Design the inside of a delivery robot's larger compartment. The datum is the centre of its mouth.

- Takes a box of 280 × 280 × 360 mm, 7.5 kg.
- Keeps in 0.25 litres of spilt drink when parked. The front frame forms a lip 5 mm above the floor at the mouth.
- Front frame: a tongue 1.4 mm thick and 4 mm long, round an opening of 323 × 321.5 mm with 13.5 mm corners, and cut away over 108 mm at the top for the lamp; the joint must be watertight. Screw bosses lie 115 mm to each side, 170 mm above and below centre.
- Below: a shelf that falls 0.6 degrees toward the mouth, 164 mm under centre there. Its upright rear flange stands 408 mm back, with screw holes 110 mm to each side and 137.5 mm below centre.
- A slide-in lamp in the ceiling, at the middle of the mouth: 100 × 22 mm, with a groove for a 3 mm sheet.
- Side plates stand 175 mm from centre.
- Wiped daily. 3,000 a year.

A drink must find no seam, so the compartment is one deep ABS moulding with 3 mm walls, filled from the middle of its back so that the plastic reaches all four walls evenly.

A deep core needs draft. At 0.6 degrees the inside shrinks from 323 × 321.5 mm at the mouth to about 315 × 313 mm at the back, 397 mm in, and the box still fits. The same draft makes the floor fall 4 mm toward the mouth, parallel to the shelf. Behind the 5 mm lip that holds about 0.35 litres (2.8 mm mean depth × 319 × 397 mm).

At the mouth the wall is rebated for the frame's tongue, with 0.1 mm for adhesive. Four ears take screws into the frame and hold the lap while it cures.

Two bosses on the back meet the shelf's flange. Their blind holes stop inside the wall, so they can't leak. A notch in the ceiling takes the lamp from the front.

The model, in build123d:

```python
"""Upper liner, in the robot's coordinates: the centre of its mouth lies at (0, -209, 751.75), y runs into the compartment and z up."""

import math
from build123d import *

X, Y, Z = Vector(1, 0, 0), Vector(0, 1, 0), Vector(0, 0, 1)
LEFT, RIGHT = SIDES = (1, -1)  # the robot's own sides, as signs of x
ON_BASE = (Align.CENTER, Align.CENTER, Align.MIN)
CLEAR = {3: 3.4, 4: 4.5, 5: 5.5, 6: 6.6, 8: 8.5}
PILOT = 2.3  # for thread-forming screws of 2.9
WALL = 3
DRAFT = 0.6
SLOPE = math.tan(math.radians(DRAFT))
BAY_W, BAY_DEEP, FRAME_Y, COLLAR = 320, 409, -221, 12
BAYS = {"lower": (253, 235), "upper": (596, 315)}  # floor, height
LIP, SPILL_LIP = 1.5, 5  # the frame stands so far proud of the liner at the sides and top, and at the floor, where it holds back spills
LAP, LAP_T, BOND = 4, 1.4, 0.1  # the bonded half lap between them
MOUTH_Y, BACK_Y = FRAME_Y + COLLAR, FRAME_Y + BAY_DEEP + WALL
BAY_LAMP = (100, 22)
SHELF_BACK = BACK_Y + 8
BOARDS = {
    "power": (170, 90, 160, 80), "motion": (90, 80, 80, 70), "door": (140, 90, 130, 80), "lamp": (100, 36, 74, 0),
    "navigation": (110, 85, 100, 75), "display": (120, 80, 110, 70),
}
DOOR_BOARD_Z = 420


def grid(xs, ys, zs):
    return [Vector(x, y, z) for x in xs for y in ys for z in zs]


def both(*values):
    return [side * v for side in SIDES for v in values]


def facing(point, out, x_dir=None):
    """A place at the point, with its z along out."""
    return Location(Plane(origin=point, x_dir=x_dir or (Y if abs(Vector(out).X) > 0.9 else X), z_dir=out))


def shelf_place(bay):
    """A shelf follows the draft of its liner's floor, so that spills run to the front lip, where they are wiped up."""
    return Location((0, 0, BAYS[bay][0] - SPILL_LIP - WALL - MOUTH_Y * SLOPE), (DRAFT, 0, 0))


def bay_place(bay, y):
    """On the axis of a liner, z pointing into it."""
    floor, high = BAYS[bay]
    return facing((0, y, floor + (high + LIP - SPILL_LIP) / 2), Y, X)


def carried(place, points):
    return [(place * Pos(p)).position for p in points]


SHELF_BACK_HOLES = grid(both(110), [SHELF_BACK], [22])
LINER_EARS = {"lower": (1,), "upper": (-1, 1)}  # below, above


def ear_holes(bay):
    reach = (BAYS[bay][1] + LIP + SPILL_LIP) / 2 + 9.5
    return grid(both(115), [MOUTH_Y], [bay_place(bay, 0).position.Z + way * reach for way in LINER_EARS[bay]])


DOOR_BOARD_HOLES = grid(both(BOARDS["door"][2] / 2), [SHELF_BACK], [DOOR_BOARD_Z + v for v in both(BOARDS["door"][3] / 2)])


def drill(d, points, way, deep=8, back=None):
    """Holes from each point along the way; without a depth given they go through a plate on either side of it."""
    back = (8 if deep == 8 else 0) if back is None else back
    with Locations(*[facing(Vector(p) - way * back, way) for p in points]):
        Cylinder(d / 2, deep + back, align=ON_BASE, mode=Mode.SUBTRACT)


def cones(d, points, way, length, draft=1, mode=Mode.ADD):
    """Drafted bosses or cored holes, d across at each point and growing along the way."""
    with Locations(*[facing(p, way) for p in points]):
        Cone(d / 2, d / 2 + length * math.tan(math.radians(draft)), length, align=ON_BASE, mode=mode)


def pilots(points, way, deep=9):
    cones(PILOT, points, way, deep, -0.5, Mode.SUBTRACT)


def outline(*points):
    """A closed outline; a third number rounds that corner."""
    turn = sum(a[0] * b[1] - a[1] * b[0] for a, b in zip(points, points[1:] + points[:1]))
    points = points if turn > 0 else points[::-1]
    with BuildSketch() as sketch:
        Polygon(*[p[:2] for p in points], align=None)
        for x, y, radius in (p for p in points if len(p) == 3):
            fillet(sketch.vertices().sort_by_distance((x, y, 0))[0], radius)
    return sketch.sketch


def mirrored(*points):
    """An outline from its half at +x."""
    return outline(*points, *[(-p[0], *p[1:]) for p in points[::-1]])


def rounded(length, width, radius):
    with BuildSketch() as sketch:
        RectangleRounded(length, width, radius)
    return sketch.sketch


def prism(place, sketch, length, draft=0, mode=Mode.ADD):
    """The sketch drawn out along the z of its place, narrowing by the draft."""
    extrude(place * sketch, amount=length, dir=Plane(place).z_dir if isinstance(place, Location) else place.z_dir, taper=draft, mode=mode)


def bay_section(bay, grow):
    """The inside of a liner at its mouth, grown all round."""
    return rounded(BAY_W + 2 * (LIP + grow), BAYS[bay][1] + LIP + SPILL_LIP + 2 * grow, 12 + LIP + grow)


def liner_body(bay, grow, past=0):
    with BuildPart() as body:
        prism(bay_place(bay, MOUTH_Y - past), bay_section(bay, grow + past * SLOPE), BAY_DEEP - COLLAR + grow + past, DRAFT)
        fillet(body.edges().group_by(Axis.Y)[-1], 6 + grow)
    return body.part


bay = "upper"

floor, high = BAYS[bay]
bosses = carried(shelf_place(bay), SHELF_BACK_HOLES) + (DOOR_BOARD_HOLES if bay == "lower" else [])
with BuildPart() as box:
    add(liner_body(bay, WALL))
    for p in ear_holes(bay):  # ears for the front frame
        prism(facing(p + Z * math.copysign(2, floor + high / 2 - p.Z), Y, X), rounded(20, 14, 2), WALL)
    add(liner_body(bay, 0, 1), mode=Mode.SUBTRACT)
    prism(bay_place(bay, MOUTH_Y), bay_section(bay, LAP_T + BOND), LAP + BOND, 1, Mode.SUBTRACT)  # rebate for the frame's tongue
    drill(CLEAR[3], ear_holes(bay), Y, WALL)
    cones(6, bosses, -Y, SHELF_BACK - BACK_Y + 1)
    pilots(bosses, -Y, 8.5)
    cones(3.8, [(0, SHELF_BACK, floor + high / 2)], -Y, SHELF_BACK - BACK_Y + 1)  # gate stub
    notch = mirrored((BAY_LAMP[0] / 2 + 0.6, MOUTH_Y - 1), (BAY_LAMP[0] / 2 + 0.1, MOUTH_Y + BAY_LAMP[1] + 0.2))
    prism(Plane.XY.offset(floor + high - 5), notch, 15, mode=Mode.SUBTRACT)  # the bay lamp slides in here

result = box.part
```
